- Adapter that holds a 4.6 g video transmitter above the control board of a small quadcopter.
- Datum: the tops of the control board's grommets, on the aircraft's centre.
- From below: four M2 screws on the two centre lines, 18.03 mm out. They end 6.0 mm above the datum, each with a 1.6 mm high nut on top.
- Above: the transmitter, on short grommets with M2 screws on a 20 mm square, set square to the aircraft. These screws go in from above, into M2 nuts 4 mm across flats that nobody can reach once assembled.
- The control board's face lies 1.3 mm below the datum, with 2.3 mm battery leads lying on it.
- The transmitter runs warm and needs air from below.
- Motor vibration and crash shocks; 2,000 a year.

Two hole patterns, turned 45° to each other, have to meet in one soft piece. I mould it in TPU, which adds some give between the boards.

It is a square frame, 30.5 mm outside and 2.4 mm thick, turned to follow the lower screws, with four small lobes for the transmitter's. A 17 mm window in the middle lets air reach the transmitter.

The battery leads are 2.3 mm thick and the gap at the grommets only 1.3 mm, so the frame stands on four 2 mm legs, which opens it to 3.3 mm. Legs and frame make 4.4 mm, exactly what the screws leave below their nuts.

The hidden nuts sit in pockets 0.8 mm deep in the underside. The flats stop them turning, and 1.6 mm of TPU remains above to take the screws' pull. The pockets open outward, so a nut can be slid in. The legs taper 1° to leave the mould.

The model, in build123d:

```python
"""Carrier. Carries the 20 mm transmitter over the diagonal 25.5 mm board."""

import math
from build123d import *

M2_CLEAR = 2.2
NUT_AF = 4
DRAFT = 1
FC_PITCH, VTX_PITCH = 25.5, 20  # standard board patterns, M2
STACK = [(FC_PITCH / math.sqrt(2) * x, FC_PITCH / math.sqrt(2) * y) for x, y in ((1, 0), (0, 1), (-1, 0), (0, -1))]
VTX_HOLES = [(VTX_PITCH / 2 * x, VTX_PITCH / 2 * y) for x, y in ((1, 1), (-1, 1), (-1, -1), (1, -1))]
FC_TURN = 45
CARRIER_LEG = 2
CARRIER_T = 2.4
CARRIER_R = 2.5
CARRIER_WINDOW, NUT_TRAP = 17, 0.8  # air for the transmitter, and pockets that hold its nuts against turning

with BuildPart() as carrier:
    with BuildSketch(Plane.XY.offset(CARRIER_LEG)):
        RectangleRounded(FC_PITCH + 2 * CARRIER_R, FC_PITCH + 2 * CARRIER_R, CARRIER_R, rotation=FC_TURN)
        with Locations(*VTX_HOLES):
            Circle(CARRIER_R)
        RectangleRounded(CARRIER_WINDOW, CARRIER_WINDOW, CARRIER_R, rotation=FC_TURN, mode=Mode.SUBTRACT)
    extrude(amount=CARRIER_T)
    with BuildSketch(Plane.XY.offset(CARRIER_LEG)):
        with Locations(*STACK):
            Circle(CARRIER_R - 0.1)
    extrude(amount=-CARRIER_LEG, taper=DRAFT)
    with BuildSketch(Plane.XY.offset(CARRIER_LEG)):  # open outward
        with PolarLocations(VTX_PITCH / math.sqrt(2), 4, 45):
            RegularPolygon(NUT_AF / 2, 6, major_radius=False)
            Rectangle(2 * CARRIER_R, NUT_AF, align=(Align.MIN, Align.CENTER))
    extrude(amount=NUT_TRAP, mode=Mode.SUBTRACT)
    with Locations(*STACK, *VTX_HOLES):
        Hole(M2_CLEAR / 2)

result = carrier.part
```
